- Datum: centre; x right as seen from the front, y aft, mm.
- Top sheet and electronics deck of a drone's centre frame.
- Six arm blocks below, origins (±168,0), (±111.6,±304.1), pointing outward along x and 58° off x. From each, u outward, v across: M4 at u -68, -42, v ±18; 4 mm dowels at u -55, v ±18; 1.9 kN in plane.
- M4: posts (±105,±65), (±105,±190); parachute drum (±50,±50); strap beams below (±88,±65), straps rising at (0,±65).
- Tabs 22.5 × 3: along y (±137,±79), (±137,±185); along x (±32.5,±283).
- M3 dampers: (±31,±36).
- M3, units removed upwards: (±35,-122), (±39,124), (±59,±125), (±97,±125), (±46,195), (±90,195), (47,-195), (85,-195), (-99,-200), (-33,-200), (±21,±205).
- Reached from above: 7.6 mm heads (±124.5,±112.5), (±124.5,±145.5); 5.5 mm heads (±14,-243), (±73.5,-221); plugs (±62,0), (±45,±85), (±17,-85), (±52,±26), and fuses beside the last.
- Grommets: 34 × 20 (0,169); 12 (0,-232).
- 100 yearly.

Service decides this plate. Everything that must be reached from above gets an opening, so the frame stays closed.

Two side windows of 42 × 70 mm uncover the branch fuses and side plugs. Two cross windows of 120 × 26 mm uncover the other plugs, and each runs into a 40 × 26 mm opening for a parachute strap. Holes of 9 and 7 mm pass the two sizes of screw head with their drivers.

The electronic units screw into M3 threads in the plate itself. At 3 mm thick it gives six turns of thread, and no nut has to be held from below.

The material is aluminium 7075-T6. With 1.9 kN on two 4 mm dowels, the bearing stress is 79 MPa. The laser cuts the 286 × 580 mm outline and all openings; dowel holes and threads are then made in a jig.

The part in FreeCAD (millimetres):

```python
"""Upper plate. The electronics deck: its units come off from above. The power board's plugs and branch fuses are reached through its windows,
and the screws of nose box and leg sockets through the holes over them."""

import math
import FreeCAD as App
import Part
from FreeCAD import Vector

ARM_Z = 667  # the plane of the arm tubes
REACH = 580  # from the fold's stop face to the rotor
SIDE_MOTOR = 748
CORNER_X, CORNER_Y, CORNER_HEADING = 419, 796, 58
ROTOR_PLACES = [  # x, y, heading of the arm; the first turns anticlockwise, the others alternate
    (SIDE_MOTOR, 0, 0), (CORNER_X, CORNER_Y, CORNER_HEADING), (-CORNER_X, CORNER_Y, 180 - CORNER_HEADING),
    (-SIDE_MOTOR, 0, 180), (-CORNER_X, -CORNER_Y, 180 + CORNER_HEADING), (CORNER_X, -CORNER_Y, -CORNER_HEADING),
]
CLEAR = {2.2: 2.6, 2.5: 2.9, 2.9: 3.4, 3: 3.4, 4: 4.5, 5: 5.5, 6: 6.6}
ROOT_HALF = 24
ROOT_SCREWS = [(x, y) for x in (-68, -42) for y in (-18, 18)]
ROOT_DOWELS = [(-55, -18), (-55, 18)]
DOWEL_HOLE = 4.1
PLATE_T = 3
LOWER_Z = ARM_Z - ROOT_HALF - PLATE_T
UPPER_CORNERS = [(69, 290), (143, 244)]
STANDOFF_X = 105
STANDOFFS = [(x, y) for x in (-STANDOFF_X, STANDOFF_X) for y in (-190, -65, 65, 190)]
SIDE_WEB, END_WEB = (137, 132, 212), (0, 283, 130)  # x, y of its middle, length
TAB = 24
TAB_PLAY = 0.5
DECK_LEADS = (0, 169)
RESCUE_LEADS = (0, -232)
OVAL_GROMMET = (34, 20)
SMALL_GROMMET = 12
ACCESS_WINDOWS, ACCESS_WINDOW = [(-67, 0), (67, 0)], (42, 70, 10)
LEG_ACCESS, NOSE_ACCESS = 9, 7  # holes in the deck that pass a screw and its driver
PLUG_WINDOW_Y, PLUG_WINDOW, BRIDLE_WINDOW = 82, (120, 26, 10), (40, 26, 8)
BEAM_Y = 65
BEAM_SCREW_X = 88
PILOT_DAMPERS = [(x, y) for x in (-31, 31) for y in (-36, 36)]
AVIONICS = {  # size, places
    "RTK receiver": ((62, 46, 16), [(0, -122)]),
    "Radio": ((70, 54, 24), [(0, 124)]),
    "Regulator 5 V": ((30, 52, 14), [(-78, -125), (78, -125)]),
    "Regulator 12 V": ((30, 52, 16), [(78, 125), (-78, 125)]),
    "CAN hub": ((36, 56, 14), [(-68, 195)]),
    "Stop relay": ((36, 56, 14), [(68, 195)]),
    "Rescue charger": ((30, 40, 12), [(66, -195)]),
    "Antenna": ((34, 34, 46), [(0, -205), (0, 205)]),
}
RESCUE_BATTERY, RESCUE_AT, CRADLE_PLAY, CRADLE_WALL = (54, 30, 18), (-66, -200), 0.4, 1.6
EAR = (8, 12, 3)  # a unit's mounting lug: out, wide, thick
DRUM_POSTS = [(x, y) for x in (-50, 50) for y in (-50, 50)]
NOSE_SCREWS = [(side * x, y) for x, y in ((14, -243), (73.5, -221)) for side in (-1, 1)]
SKID_X = 352
SKID_Z = 15
LEG_Y = 129
LEG_SPLAY = 20
LEG_TOP = (LOWER_Z - SKID_Z) / math.cos(math.radians(LEG_SPLAY))
LEG_SCREW_Y = 16.5
Y = Vector(0, 1, 0)
Z = Vector(0, 0, 1)


def at(x, y, z=0, turn=0, axis=Z):
    """A placement: moved, and turned about an axis."""
    return App.Placement(Vector(x, y, z), App.Rotation(axis, turn))


def both_sides(half):
    """The corners of a symmetric outline, from those of its right half."""
    return [*half, *[(-x, y) for x, y in reversed(half)]]


def round_corners(plate, radius):
    """Rounds the upright edges of a flat piece."""
    return plate.makeFillet(radius, [e for e in plate.Edges if e.BoundBox.ZLength > PLATE_T / 2])


def holes(points, d):
    return [Part.makeCylinder(d / 2, PLATE_T, Vector(x, y, 0)) for x, y in points]


PODS = [at(x, y, ARM_Z, heading) for x, y, heading in ROTOR_PLACES]
ARMS = [pod * at(-REACH, 0) for pod in PODS]
SKIDS = [at(0, 0, 0, turn) * at(SKID_X, 0, SKID_Z, -LEG_SPLAY, Y) for turn in (0, 180)]
LEGS = [skid * at(0, y) for skid in SKIDS for y in (-LEG_Y, LEG_Y)]
ENDS = [at(0, 0, 0, turn) for turn in (0, 180)]
SIDE_WEBS = [at(i * SIDE_WEB[0], j * SIDE_WEB[1], 0, 90) for i in (-1, 1) for j in (-1, 1)]
END_WEBS = [end * at(END_WEB[0], END_WEB[1]) for end in ENDS]


def spot(place, x, y, z):
    """Where a point of a placed piece lies, seen from above."""
    point = place.multVec(Vector(x, y, z))
    return point.x, point.y


def ear_screws(width):
    return [(side * (width + EAR[0]) / 2, 0) for side in (-1, 1)]


CRADLE = [size + 2 * (CRADLE_PLAY + CRADLE_WALL) for size in RESCUE_BATTERY[:2]]
UNIT_SCREWS = [(x + dx, y) for size, places in [*AVIONICS.values(), (CRADLE, [RESCUE_AT])] for x, y in places for dx, _ in ear_screws(size[0])]
BEAM_SCREWS = [(x, y) for x in (-BEAM_SCREW_X, BEAM_SCREW_X) for y in (-BEAM_Y, BEAM_Y)]
FRAME_SCREWS = [spot(arm, x, y, 0) for arm in ARMS for x, y in ROOT_SCREWS]
FRAME_DOWELS = [spot(arm, x, y, 0) for arm in ARMS for x, y in ROOT_DOWELS]
LEG_SCREWS = [spot(leg, 0, y, LEG_TOP) for leg in LEGS for y in (-LEG_SCREW_Y, LEG_SCREW_Y)]


def centre_plate(corners):
    """Outline, the holes for arm blocks and posts, and the tab slots."""
    (nose_x, nose_y), (side_x, side_y) = corners
    points = [Vector(x, y, 0) for x, y in both_sides([(nose_x, -nose_y), (side_x, -side_y), (side_x, side_y), (nose_x, nose_y)])]
    plate = Part.Face(Part.makePolygon([*points, points[0]])).extrude(Vector(0, 0, PLATE_T))
    plate = round_corners(plate, 8)
    webs = [(web, SIDE_WEB[2]) for web in SIDE_WEBS] + [(web, END_WEB[2]) for web in END_WEBS]
    return plate.cut(
        holes(FRAME_SCREWS + STANDOFFS, CLEAR[4])
        + holes(FRAME_DOWELS, DOWEL_HOLE)
        + tab_slots([web * at(side * length / 4, 0) for web, length in webs for side in (-1, 1)], TAB)
    )


def slot(place, length, width):
    """A round-ended slot, by its overall length."""
    r = width / 2
    x = length / 2 - r
    wire = Part.Wire([
        Part.LineSegment(Vector(-x, -r, 0), Vector(x, -r, 0)).toShape(),
        Part.Arc(Vector(x, -r, 0), Vector(x + r, 0, 0), Vector(x, r, 0)).toShape(),
        Part.LineSegment(Vector(x, r, 0), Vector(-x, r, 0)).toShape(),
        Part.Arc(Vector(-x, r, 0), Vector(-x - r, 0, 0), Vector(-x, -r, 0)).toShape(),
    ])
    return Part.Face(wire).extrude(Vector(0, 0, PLATE_T)).transformed(place.toMatrix())


def tab_slots(places, tab):
    width = PLATE_T + TAB_PLAY
    return [slot(place, tab - 1 + width, width) for place in places]


def windows(points, size):
    length, width, radius = size
    return [round_corners(Part.makeBox(length, width, PLATE_T, Vector(x - length / 2, y - width / 2, 0)), radius) for x, y in points]


plate = centre_plate(UPPER_CORNERS)
plate = plate.cut(
    holes(DRUM_POSTS + BEAM_SCREWS, CLEAR[4])
    + holes(PILOT_DAMPERS, CLEAR[3])
    + holes(LEG_SCREWS, LEG_ACCESS)
    + holes(NOSE_SCREWS, NOSE_ACCESS)
)
plate = plate.cut(windows(ACCESS_WINDOWS, ACCESS_WINDOW))
plate = plate.cut(windows([(0, -PLUG_WINDOW_Y), (0, PLUG_WINDOW_Y)], PLUG_WINDOW))
plate = plate.cut(windows([(0, -BEAM_Y), (0, BEAM_Y)], BRIDLE_WINDOW))
plate = plate.cut(
    [slot(at(*DECK_LEADS), *OVAL_GROMMET)]
    + holes([RESCUE_LEADS], SMALL_GROMMET)
    + holes(UNIT_SCREWS, 3)
)

result = plate.removeSplitter()
Part.show(result)
```
